A hardened, ground rod of 27.92 mm slides 16 mm through the floor of a gripper's wedge room, and this part guides it and keeps 6 bar in the chamber below. The aluminium floor is 5 mm thick with a 33 mm hole. Measured down from the chamber's roof, the piston must be stopped at 7 mm, with up to 8,820 N; the piston has a recess there, 44 mm wide with a 2 mm bevel round its floor. Above, the head on the rod comes down to 0.5 mm over the floor and has a 1 mm fillet at its root. The rod's seal is a four-lobed ring of 28.24 x 2.62 mm; its groove is 3 mm wide, with the floor 2.25 mm from the rod. Grease is the only lubricant; 400 a year.

Guide, seal carrier and stop fit in one turned piece. Phosphor bronze runs well on hardened steel with grease, and bore, seat and seal groove are cut in one chucking, so they share an axis.

The barrel is 33.05 mm for a press fit and fills the 5 mm floor. It goes in with retaining compound, which seals the seat against the 6 bar. The flange is 7 mm thick, which sets the stop. At 39 mm across it stays inside the bevel round the recess's floor. The stop load spreads over about 515 mm², or 17 MPa.

The seal's groove is 32.4 mm across its floor. In the barrel it would leave 0.3 mm of wall, so it sits in the flange, which leaves 3.3 mm. That gives 7 mm of plain bearing above the seal, in a 28 mm bore. The upper mouth is chamfered 0.8 mm to clear the fillet under the rod's head.

CAD program (CadQuery, mm):

```python
"""Rod bush. Bearing of the rod, with the rod seal in its flange; the flange's lower face stops the piston.

That face is z = 0, 7 mm below the chamber's roof, and z points up. Constants in _Z count from the gripper's mounting face.
"""

import cadquery as cq

SEAM_Z = 40
TOP_Z = 102
EDGE = 0.3
LEAD = 0.5
PISTON_STROKE = 16
SPIGOT_H = 5
RIM_H = 8
END_GAP = 0.5
CHAMBER_H = RIM_H + PISTON_STROKE + 2 * END_GAP
PARTITION_Z = SEAM_Z + SPIGOT_H
CEILING_Z = PARTITION_Z + CHAMBER_H
MAIN_PISTON_Z = CEILING_Z - END_GAP - RIM_H
HUB_H = 6
HUB_DROP = 4.5
HUB_Z = MAIN_PISTON_Z - HUB_DROP
SHOULDER_Z = HUB_Z + HUB_H
ROD_BORE_D, ROD_PLAY, ROD_LEAD = 28, 0.08, 1.2
ROD_D = ROD_BORE_D - ROD_PLAY
BUSH_D, BUSH_PRESS, BUSH_FLANGE_D, BUSH_MOUTH = 33, 0.05, 39, 0.8  # its mouth clears the fillet under the rod's head
X_GROOVE_W = 3
X_GROOVE_DEPTH = 2.25
ROD_SEAL_H = ROD_LEAD + X_GROOVE_W / 2
WEDGE_H = 10
WEDGE_TOP_Z = TOP_Z - END_GAP
ROOM_Z = WEDGE_TOP_Z - WEDGE_H - PISTON_STROKE - END_GAP
BUSH_H, BUSH_FLANGE_H = ROOM_Z - SHOULDER_Z, CEILING_Z - SHOULDER_Z


def turned(outline):
    """The solid of revolution of an outline of (radius, z) about the z axis."""
    return cq.Workplane("XZ").polyline(outline).close().revolve(360, (0, 0, 0), (0, 1, 0))


def seal_groove(r, floor, z):
    """Upward through the groove of a four-lobed ring at z, in a wall at r."""
    low, high = z - X_GROOVE_W / 2, z + X_GROOVE_W / 2
    return [(r, low), (floor, low), (floor, high), (r, high)]


bore, seat, flange = ROD_BORE_D / 2, (BUSH_D + BUSH_PRESS) / 2, BUSH_FLANGE_D / 2
result = turned([
    (bore + EDGE, 0), (bore, EDGE), *seal_groove(bore, ROD_D / 2 + X_GROOVE_DEPTH, ROD_SEAL_H), (bore, BUSH_H - BUSH_MOUTH),
    (bore + BUSH_MOUTH, BUSH_H), (seat - EDGE, BUSH_H), (seat, BUSH_H - LEAD), (seat, BUSH_FLANGE_H), (flange, BUSH_FLANGE_H),
    (flange, EDGE), (flange - EDGE, 0)])
```
